Dust and hair must stay out of the plain bearing of a robot vacuum cleaner's side brush, just above the floor. The brush's shaft, 7.9 mm in diameter there, comes down out of the bearing and turns at 140 rpm. The bearing's end is flush with the housing round it, and between them runs a fine ring-shaped joint of 11.6 mm diameter that opens into the gearbox's surroundings. The brush's hub is drawn 0.9 mm below that face, but the shaft has end play: from there it can drop by 0.1 mm, until its collar rests on the bearing's upper end, and rise by 0.2 mm. The recess round it is free to a radius of 16 mm. The drive has only 0.018 N m, so the seal may hardly brake it. There are two brushes on each robot, which makes 100,000 seals a year.

A lip seal would use up too much of 0.018 N m. Felt seals with light pressure, holds back dust and hair, and follows small errors in the gap. It is die cut from 1 mm sheet, the cheapest way to make a flat ring.

At 1 mm it is squeezed by only 0.1 mm in a 0.9 mm gap, so that it touches both faces and drags little. This takes a thicker collar on the shaft. With a collar of 0.2 mm, the brush's weight and the felt's own push lower the shaft by its 0.1 mm of play, the gap grows to 1 mm, and no squeeze is left. The shaft's designer is therefore asked to make the collar 0.1 mm thicker on the side of the bearing, 0.3 mm in all. The shaft then can't drop from where it is drawn, the gap is 0.9 mm at most, and 1 mm sheet is thick enough. The bore is 8.2 mm, which leaves about 0.15 mm round the shaft: enough to slip on, while the shaft still centres it.

The outside is 14 mm. That covers the 11.6 mm joint by 1.2 mm all round, so one ring closes both the bearing and the joint beside it. Hub and housing hold it captive, and it needs no glue.

CAD program (FreeCAD, mm):

```python
"""Felt washer."""

import FreeCAD as App
import Part
from FreeCAD import Vector

JOURNAL = 8


def round_post(d, start, end):
    """A post or hole of diameter d at height start, toward end."""
    return Part.makeCylinder(d / 2, abs(end - start), Vector(0, 0, start), Vector(0, 0, end - start))


washer = round_post(JOURNAL + 6, 0, 1)
washer = washer.cut(round_post(JOURNAL + 0.2, 0, 1))

result = washer
Part.show(result)
```
